Cover the top and both sides of a controller that holds mains parts and gives off some 20 W. Its tray is 247 mm wide and 230 deep, with side lips 13 mm high; a front panel and the tray's own back wall close the ends. The cover's top must lie 88 mm above the tray's underside. It is held by 2.9 mm tapping screws: two in each lip, 40 and 218 mm from the front and 8 above the underside, and one in a bracket under the top, 21 mm right of the middle and 12 from the front. The closed case goes between two walls 256 mm apart, screw heads included. Fingers must not reach inside, and the cover must be earthed through its screws. 200 a year.

With both ends already closed, a plain U is enough. It is cut by laser from 1.5 mm 5052 aluminium and folded twice, with no welded corners. The sheet bends without cracking at a 1.5 mm inside radius and stays bare, so the five screws also earth it.

The inside is 247 mm wide to fit over the tray, and the outside 250 mm. Screw heads 2.4 mm high bring it to 254.8 mm, inside the 256 mm gap. The sides are 86 mm deep and end 2 mm above the tray's underside, so they cannot foot on whatever carries the case.

Ten slots in each side, 44 × 4 mm at 12 mm pitch, open about 3,500 mm² in all. At 4 mm wide they keep fingers out. But each side stands only 3 mm from a wall, so no air blows across the case and the slots help little. Most of the 20 W leaves through the skin: top, underside and both ends make about 0.16 m², which at 5 W/m²K runs some 25 K above the air around it. The screw holes are 3.2 mm, clear of the 2.9 mm threads.

CAD program (CadQuery, mm):

```python
"""Control cover. Origin in the middle of the top's front edge, on its outer face, 88 above the tray's underside; y runs to the back, z up."""

import cadquery as cq

CASE_W = 250
CASE_H = 88
CASE_L = 230
CASE_T = 1.5
COVER_SCREW_Y, COVER_SCREW_Z = (40, 218), 8
TOP_SCREW = (21, 12)

# a U of sheet, open at the bottom and at both ends
inside = (
    cq.Workplane("XY", origin=(0, 0, 2 - CASE_H))
    .box(CASE_W - 2 * CASE_T, CASE_L, CASE_H - 2 - CASE_T, centered=(True, False, False))
    .edges("|Y and >Z")
    .fillet(CASE_T)
)
cover = (
    cq.Workplane("XY", origin=(0, 0, 2 - CASE_H))
    .box(CASE_W, CASE_L, CASE_H - 2, centered=(True, False, False))
    .edges("|Y and >Z")
    .fillet(2 * CASE_T)
    .cut(inside)
)

# screw holes
side_holes = (
    cq.Workplane("YZ")
    .pushPoints([(y, COVER_SCREW_Z - CASE_H) for y in COVER_SCREW_Y])
    .circle(3.2 / 2)
    .extrude(CASE_W / 2, both=True)
)
top_hole = cq.Workplane("XY").moveTo(*TOP_SCREW).circle(3.2 / 2).extrude(-CASE_T)
cover = cover.cut(side_holes).cut(top_hole)

# vents
vents = (
    cq.Workplane("YZ", origin=(0, CASE_L / 2, -CASE_H / 2))
    .rarray(12, 1, 10, 1)
    .slot2D(44, 4, 90)
    .extrude(CASE_W / 2, both=True)
)
cover = cover.cut(vents)

result = cover
```
